The lowest part of a robot arm bolts it to a deck, closes the waist's gear case from below and holds the lower waist bearing. We need 20 a year, for indoor use.

Origin: waist axis at the deck's face.
- Deck: four M12 threads on a 400 mm circle, at 45°.
- Trunk: sits at height 26; five M6 threads at radius 171 (0, ±60, ±120°), 6 mm dowels at ±90°. Its gear case reaches x −237, y −101 to 62.
- Bearing: 100 mm outside, heights 19 to 35, fitted from below.
- Gear cartridge: 40 mm, at (−124.0, −42.1), flange at height 34, two M4 screws.
- Stop pin: 16 mm, at (95, 0), bumper from height 21; 5.5 kN acts 9 mm higher.
- A gear turns above height 40; its pin sweeps radii 87 to 103 down to height 22.
- A 9 mm cable runs from the case to the axis, below the bearing. Its clamp stands on the foot's floor, held by one M3 screw at (−126.8, 34.1).
- Tilting moment 195 N m.

A wide, shallow tray with bosses suits sand casting in A356: 20 a year pay for a pattern, not for a die. The outer walls have 1.2° of draft, the pockets and bosses 2°. The floor is 8 mm and the rim under the trunk 26 mm high.

Four lugs reach out to the deck's threads. Tilting about a diagonal is the worst case: 195/0.4 = 488 N on one bolt, easy for an M12.

The bearing bore is cut from below against a 3 mm lip. Its boss ends at height 38, under the gear, with an 8 mm wall at the top.

The stop pin is the hard case. Its seat is 18 mm deep, in a boss that ends at 21, just below the sweeping pin. 5.5 kN gives 5500/(16 × 18) = 19 MPa, plus 115 from tilting: 134 MPa at the edge. A356 bears that only in the T6 temper, so it must be ordered so.

A slot 16 wide and 14 high in the underside takes the cable through the floor and under the bearing. Four tooling holes hold the casting for milling.

The part in build123d (millimetres):

```python
"""Foot."""

import math
from collections import namedtuple
from build123d import *

Gear = namedtuple("Gear", "module count shift backlash", defaults=[0, 0.02])  # the backlash is taken off each tooth
Bearing = namedtuple("Bearing", "bore outside width")


def polar(radius, angle, centre=(0, 0)):
    return (centre[0] + radius * math.cos(math.radians(angle)), centre[1] + radius * math.sin(math.radians(angle)))


def circle_of(count, radius, start=0, centre=(0, 0)):
    return [polar(radius, start + 360 * k / count, centre) for k in range(count)]


def heading(start, end):
    return math.degrees(math.atan2(end[1] - start[1], end[0] - start[0]))


def centres(gear, mate):
    return gear.module * (gear.count + mate.count) / 2


PRESS = 0.02
EDGE = 0.4
DRAFT = 1.2
CAST_FILLET = 3
TOOLING_D, TOOLING_SINK = 14, 4  # under its outer face lie the heads of the screws that hold a casting for milling
PITCH = {3: 0.5, 4: 0.7, 5: 0.8, 6: 1, 8: 1.25, 10: 1.5, 12: 1.75}
TAP_DRILL = {3: 2.5, 4: 3.3, 5: 4.2, 6: 5, 8: 6.8, 10: 8.5, 12: 10.2}
CLEAR = {3: 3.4, 4: 4.5, 5: 5.5, 6: 6.6, 8: 9, 10: 11, 12: 13.5}
HEAD = {3: 5.5, 4: 7, 5: 8.5, 6: 10, 8: 13, 10: 16, 12: 18}
DOWEL_D = 6
STOP_PIN_D = 16
STOP_PIN_L = 36
BUMPER_L = 18
STOP_BOSS_R = 18
STOP_SEAT_D = STOP_PIN_D - 0.03
B6201 = Bearing(12, 32, 10)
B71914 = Bearing(70, 100, 16)
WAIST_RANGE = (-70, 250)
FOOT_R, FOOT_H, FOOT_FLOOR, FOOT_POCKET_R, LUG_R, LUGS = 185, 26, 8, 163, 22, circle_of(4, 200, 45)
TRUNK_SCREWS, TRUNK_DOWELS = [polar(171, a) for a in (-120, -60, 0, 60, 120)], [polar(171, a) for a in (-90, 90)]
FOOT_TOOLING = circle_of(4, 140, 45)
CASE_END = -237
CASE_HALF = 62
CASE_CORNER = 16
CASE_WALL = 6
HUMP_R = 59
WAIST_BULL, WAIST_PINION, WAIST_WHEEL, WAIST_INPUT = Gear(1.5, 161, -0.3), Gear(1.5, 14, 0.3), Gear(1, 98, -0.3), Gear(1, 18, 0.3)  # 62.61 : 1
WAIST_MOTOR_R = 165
WAIST_MOTOR_AT, _far, _near = (-WAIST_MOTOR_R, 0), centres(WAIST_BULL, WAIST_PINION), centres(WAIST_WHEEL, WAIST_INPUT)
WAIST_IDLER_AT = polar(_far, 180 + math.degrees(math.acos((WAIST_MOTOR_R**2 + _far**2 - _near**2) / (2 * WAIST_MOTOR_R * _far))))
MAIN_BOSS_R = 58
MAIN_LIP_D = 88
Cartridge = namedtuple("Cartridge", "d length inner outer screws")  # under its flange; the bearings at that end and at the other; its screws' angles
WAIST_CARTRIDGE = Cartridge(40, 32, B6201, B6201, (192, 244))
ECCENTRIC = 0.75
CARTRIDGE_WALL = 5
CARTRIDGE_RIM = 10
WAIST_BOSS_TOP, WAIST_STOP_R, WAIST_STOP_ANGLE, WAIST_STOP_TOP = 34, 95, 90, 21
BOSS_TOP = 38
LOW_BEARING_Z = 19
CABLE_SLOT_ANGLE, CABLE_SLOT, CABLE_SLOT_W, CABLE_SLOT_H = 155, (36, 124), 16, 14
FOOT_RUN = (-150, 36)
CLAMP_SCREW = (0, 11)
UPWARD, DOWNWARD = (Align.CENTER, Align.CENTER, Align.MIN), (Align.CENTER, Align.CENTER, Align.MAX)
CENTRE = [(0, 0)]


def top(z):
    """A face that looks up, at height z."""
    return [Pos(0, 0, z), Location()]


def underside(z):
    """A face that looks down, at height z; x and y stay those of the piece."""
    return [Pos(0, 0, z), Rot(180, 0, 0)]


def on(face, points):
    return [face[0] * Pos(*point) * face[1] for point in points]


def holes(face, points, d, depth):
    with Locations(*on(face, points)):
        Cylinder(d / 2, depth, align=DOWNWARD, mode=Mode.SUBTRACT)


def seats(face, points, d, depth):
    """Bores that fit, each with a lead-in."""
    holes(face, points, d, depth)
    with Locations(*on(face, points)):
        Cone(d / 2 - EDGE, d / 2 + EDGE, 2 * EDGE, align=DOWNWARD, mode=Mode.SUBTRACT)


def housed(bearing):
    """The bore that grips a bearing's outer ring, N7."""
    return bearing.outside - PRESS / 2


def tapped(face, points, size, depth):
    holes(face, points, size, depth)
    holes(face, points, TAP_DRILL[size], depth + 3 * PITCH[size])


def counterbored(face, points, size, depth, sink):
    holes(face, points, CLEAR[size], depth)
    holes(face, points, HEAD[size] + 1, sink)


def tooling_seats(points, depth):
    """Drilled from a casting's outer face, at z = 0."""
    holes(underside(0), points, CLEAR[6], depth)
    holes(underside(0), points, TOOLING_D, TOOLING_SINK)
    with Locations(*on(top(TOOLING_SINK), points)):
        Cone(TOOLING_D / 2, 0, 0.3 * TOOLING_D, align=UPWARD, mode=Mode.SUBTRACT)


def outline(points, plane=Plane.XY):
    with BuildSketch(plane) as sketch:
        with BuildLine():
            Polyline(*points, close=True)
        make_face()
    return sketch.sketch


def belt(circles, plane=Plane.XY):
    """The outline that a belt takes round circles (x, y, radius), given anticlockwise."""
    ways = [heading(a, b) - 90 + math.degrees(math.asin((a[2] - b[2]) / math.dist(a[:2], b[:2]))) for a, b in zip(circles, circles[1:] + circles[:1])]
    with BuildSketch(plane) as sketch:
        with BuildLine():
            for here, after, way_in, way_out in zip(circles, circles[1:] + circles[:1], ways[-1:] + ways, ways):
                CenterArc(here[:2], here[2], way_in, (way_out - way_in) % 360)
                Line(polar(here[2], way_out, here), polar(after[2], way_out, after))
        make_face()
    return sketch.sketch


def boss(at, radius, start, end):
    """A cast boss that narrows toward its end."""
    with Locations(Pos(*at, start) * Rot(180 * (end < start), 0, 0)):
        Cone(radius + abs(end - start) * math.tan(math.radians(2)), radius, abs(end - start), align=UPWARD)


def floor_of(part, z):
    """A piece's largest flat face at that height."""
    return part.faces().filter_by(Plane.XY).filter_by(lambda face: abs(face.center().Z - z) < 0.01).sort_by(SortBy.AREA)[-1]


def turned_by(angle, points, origin=(0, 0)):
    return [polar(math.hypot(*p), angle + heading((0, 0), p), origin) for p in points]


def cartridge_place(idler, way):
    """Where an idler's cartridge stands. Turning it moves the idler that way, along the cartridge's x."""
    return Pos(*polar(ECCENTRIC, way - 90, idler)) * Rot(0, 0, way)


WAIST_WAY = heading(WAIST_IDLER_AT, WAIST_MOTOR_AT) - 90
WAIST_CARTRIDGE_AT = cartridge_place(WAIST_IDLER_AT, WAIST_WAY)
WAIST_STOP_AT = polar(WAIST_STOP_R, WAIST_STOP_ANGLE + sum(WAIST_RANGE) / 2 + 180)  # one bumper ends the turn both ways
SLOT_MOUTH = polar(CABLE_SLOT[1], CABLE_SLOT_ANGLE)
FOOT_CLAMP_AT, FOOT_CLAMP_TURN = [(a + b) / 2 for a, b in zip(FOOT_RUN, SLOT_MOUTH)], heading(SLOT_MOUTH, FOOT_RUN)
FOOT_CLAMP_HOLE = turned_by(FOOT_CLAMP_TURN, [CLAMP_SCREW], FOOT_CLAMP_AT)


def cartridge_axis(place):
    return [tuple(place.position)[:2]]


def screw_circle(cartridge):
    return (cartridge.d + CARTRIDGE_RIM) / 2


def cartridge_screws(cartridge, place=Location()):
    return [tuple((place * Pos(*polar(screw_circle(cartridge), a))).position)[:2] for a in cartridge.screws]


def cartridge_boss(cartridge, place, start, end):
    boss(*cartridge_axis(place), cartridge.d / 2 + CARTRIDGE_WALL, start, end)
    for at in cartridge_screws(cartridge, place):
        boss(at, CARTRIDGE_WALL + 1, start, end)


def cartridge_seat(cartridge, place, z):
    seats(top(z), cartridge_axis(place), cartridge.d, z)
    tapped(top(z), cartridge_screws(cartridge, place), 4, 9)


def case_plan(inset, z):
    """The gear case seen from above: motor, idler hump, and its root in the trunk."""
    x, y = CASE_END + CASE_CORNER, CASE_HALF - CASE_CORNER
    circles = [(x, -y, CASE_CORNER), (*WAIST_IDLER_AT, HUMP_R), (-42, y, CASE_CORNER), (x, y, CASE_CORNER)]
    return belt([(x, y, r - inset) for x, y, r in circles], Plane.XY.offset(z))


def foot_casting(stock=0):
    with BuildPart() as part:
        with BuildSketch() as plan:
            Circle(FOOT_R)
            add(case_plan(-2, 0))
            with Locations(*LUGS):
                Circle(LUG_R + 1)
            fillet(plan.vertices().filter_by(lambda v: abs(math.hypot(v.X, v.Y) - FOOT_R) < 0.01 and abs(v.Y) > 1), 6)
        extrude(plan.sketch, FOOT_H + stock, dir=(0, 0, 1), taper=DRAFT)
        if stock:
            extrude(plan.sketch, stock, dir=(0, 0, -1), taper=DRAFT)
        with BuildSketch(Plane.XY.offset(FOOT_H + stock)):
            Circle(FOOT_POCKET_R)
        extrude(amount=FOOT_FLOOR - FOOT_H - stock, taper=2, mode=Mode.SUBTRACT)
        extrude(case_plan(CASE_WALL + 1, FOOT_H + stock), FOOT_FLOOR - FOOT_H - stock, taper=2, mode=Mode.SUBTRACT)
        boss((0, 0), MAIN_BOSS_R, FOOT_FLOOR, BOSS_TOP + stock)
        cartridge_boss(WAIST_CARTRIDGE, WAIST_CARTRIDGE_AT, FOOT_FLOOR, WAIST_BOSS_TOP + stock)
        boss(WAIST_STOP_AT, STOP_BOSS_R, FOOT_FLOOR, WAIST_STOP_TOP + stock)
        fillet(floor_of(part, FOOT_FLOOR).edges(), CAST_FILLET)
        if stock:
            cored = MAIN_LIP_D / 2 - stock
            revolve(outline([(0, -stock), (cored - 1, -stock), (cored - 1.5, 0), (cored, BOSS_TOP + stock), (0, BOSS_TOP + stock)], Plane.XZ), Axis.Z, mode=Mode.SUBTRACT)
    return part.part


def cable_slot():
    """Under the foot, from the gear case to the waist axis."""
    with BuildSketch() as sketch:
        with Locations(polar(sum(CABLE_SLOT) / 2, CABLE_SLOT_ANGLE)):
            SlotOverall(CABLE_SLOT[1] - CABLE_SLOT[0], CABLE_SLOT_W, rotation=CABLE_SLOT_ANGLE)
    return sketch.sketch


with BuildPart() as part:
    add(foot_casting())
    seats(underside(0), CENTRE, housed(B71914), LOW_BEARING_Z + B71914.width)
    holes(top(BOSS_TOP), CENTRE, MAIN_LIP_D, BOSS_TOP)
    cartridge_seat(WAIST_CARTRIDGE, WAIST_CARTRIDGE_AT, WAIST_BOSS_TOP)
    seats(top(WAIST_STOP_TOP), [WAIST_STOP_AT], STOP_SEAT_D, STOP_PIN_L - BUMPER_L)
    holes(top(FOOT_FLOOR), FOOT_CLAMP_HOLE, 3, FOOT_FLOOR)
    extrude(cable_slot(), CABLE_SLOT_H, dir=(0, 0, 1), mode=Mode.SUBTRACT)
    holes(top(FOOT_H), LUGS, CLEAR[12], FOOT_H)
    seats(top(FOOT_H), TRUNK_DOWELS, DOWEL_D, 11)
    counterbored(underside(0), TRUNK_SCREWS, 6, FOOT_H, 8)
    tooling_seats(FOOT_TOOLING, FOOT_FLOOR)

result = part.part
```
